Deck plate of an underwater crawler, 60 a year. x from the centreline, y from the front, mm.

- Body below: 800 wide, y 665 to 1,525; M6 nuts at x ±372, y 705, 965, 1,225, 1,485.
- Manifold on top, centred on (0, 1,140): M8 at x 0, ±58, ±116, y ±43, and (118, 0). Hose fittings enter from below: 25 mm across corners at x -100 to 50, y ±15.5; 31 mm at (90, ±28). Under the sheet lies an 8 mm backing plate with the same openings; the M8 screws come up through both.
- Oil-filled box on top, 0.3 bar: M6 at x ±228, y 990 to 1,460 by 94; x ±46, ±138, y 987, 1,463. Inside: circuit board at (±75, 1,370 ±45), (0, 1,361); bladders M20 (±166, 1,052); glands M12 (±175, 1,330), M20 (-140, 1,405); drain socket 26.6 (185, 1,412).
- M6 from above: pipe clamps x ±312 ±16.5, y 720, 1,060, 1,480; lamps x ±206 ±20, y 750.
- M6 from above into a valve below: (-120 ±30, 880).
- Moving hoses, two of 28: (10 ±20, 890). Lamp cables: (±206, 835).

Everything bolts to this plate, and the box seals on it, so it stays flat: 3.04 mm S235, 788 x 860 mm, laser-cut and painted.

Most screws come from above, and loose nuts under a mounted deck are hard to reach. The sheet holds only three turns of M6, so 36 holes of 8.7 mm take pressed-in nuts. The box's 0.3 bar lifts it with about 5.8 kN, or 290 N for each of its 20 screws.

Under the manifold one window of 182 x 62 mm clears all eight small fittings, and two 34 mm holes clear the large ones. The sheet that remains carries the manifold's gasket. The heads of the eleven screws bear on the 8 mm backing plate, which keeps the thin sheet from bowing between them and presses it evenly on the gasket.

The moving hoses share a 120 mm hole with a rubber rim, which gives them room to shift. The lamp cables get 14 mm holes with grommets.

Glands and bladders pass plain holes, 0.5 mm over their threads. The drain socket is welded into a 27 mm hole, and the board stands on pressed-in posts in 4.2 mm holes.

CAD program (CadQuery, mm):

```python
"""Deck."""

import cadquery as cq


def both(half):
    return -half, half


def row(count, pitch, middle=0):
    return [middle + (k - (count - 1) / 2) * pitch for k in range(count)]


def grid(xs, ys):
    return [(x, y) for x in xs for y in ys]


T3 = 3.04
CLEAR = {3: 3.4, 4: 4.5, 5: 5.5, 6: 6.6, 8: 9, 10: 11, 12: 13.5, 16: 17.5, 20: 22}
CLINCH_HOLE = {4: 5.4, 6: 8.7}
SOCKET_HOLE = 27
SIDES = (-1, 1)
BODY_HALF = 400
BODY_Y = (665, 1525)
DECK_SCREWS = grid(both(372), row(4, 260, sum(BODY_Y) / 2))
LAMP_X = 206
LAMP_Y = 715
LAMP_SCREWS = [(x, LAMP_Y + 35) for x in both(20)]
WATER_X = 312
CLAMP_Y = (720, 1060, 1480)
CLAMP_BOLTS = both(16.5)
BOX_HALF = 215
BOX_Y = (1000, 1450)
BOX_SCREWS = [*grid(both(BOX_HALF + 13), row(6, 94, sum(BOX_Y) / 2)), *grid(row(4, 92), (BOX_Y[0] - 13, BOX_Y[1] + 13))]
BOX_DRAIN = (185, 1412)
MANIFOLD_Y = 1140
STATIONS = row(4, 50, -25)
FEED_PORTS = [(90, y) for y in both(28)]
MANIFOLD_SCREWS = [*grid(row(5, 58), both(43)), (118, 0)]
BOARD_AT = (0, 1370)
BOARD_SCREWS = [*grid(both(75), both(45)), (0, -9)]
GLANDS = [(12, -175, 1330), (20, -140, 1405), (12, 175, 1330)]
HOLDING_VALVE = (-120, 880)
COMPENSATORS = [(x, 1052) for x in both(166)]  # the valve box is filled with oil; two bladders take up its swelling and keep it near the water's pressure
HOSE_HOLE, LAMP_HOLE = (120, 10, 890), (14, LAMP_Y + 120)


def shifted(spots, at):
    return [(x + at[0], y + at[1]) for x, y in spots]


def deck_openings(deck, level):
    """The window under the manifold's ports, and its screws."""
    window = (
        cq.Workplane("XY")
        .box(182, 62, T3, centered=(True, True, False))
        .edges("|Z")
        .fillet(12)
        .translate((sum(STATIONS) / 4, level, 0))
    )
    return (
        deck.cut(window)
        .faces(">Z")
        .workplane(origin=(0, 0, T3))
        .pushPoints(shifted(FEED_PORTS, (0, level)))
        .hole(34)
        .pushPoints(shifted(MANIFOLD_SCREWS, (0, level)))
        .hole(CLEAR[8])
    )


DECK_NUTS = BOX_SCREWS + [(side * WATER_X + x, y) for side in SIDES for x in CLAMP_BOLTS for y in CLAMP_Y] + [(side * LAMP_X + x, y) for side in SIDES for x, y in LAMP_SCREWS]


def make_deck():
    deck = (
        cq.Workplane("XY")
        .box(2 * BODY_HALF - 12, BODY_Y[1] - BODY_Y[0], T3, centered=(True, True, False))
        .edges("|Z")
        .fillet(6)
        .translate((0, sum(BODY_Y) / 2, 0))
    )
    deck = (
        deck_openings(deck, MANIFOLD_Y)
        .pushPoints(DECK_SCREWS + [(HOLDING_VALVE[0] + x, HOLDING_VALVE[1]) for x in both(30)])
        .hole(CLEAR[6])
        .pushPoints(DECK_NUTS)
        .hole(CLINCH_HOLE[6])
    )
    for size, *spot in GLANDS:
        deck = deck.pushPoints([tuple(spot)]).hole(size + 0.5)
    return (
        deck.pushPoints([(x, LAMP_HOLE[1]) for x in both(LAMP_X)])
        .hole(LAMP_HOLE[0])
        .pushPoints([HOSE_HOLE[1:]])
        .hole(HOSE_HOLE[0])
        .pushPoints(COMPENSATORS)
        .hole(20.5)
        .pushPoints([BOX_DRAIN])
        .hole(SOCKET_HOLE)
        .pushPoints(shifted(BOARD_SCREWS, BOARD_AT))
        .hole(4.2)
    )


result = make_deck()
```
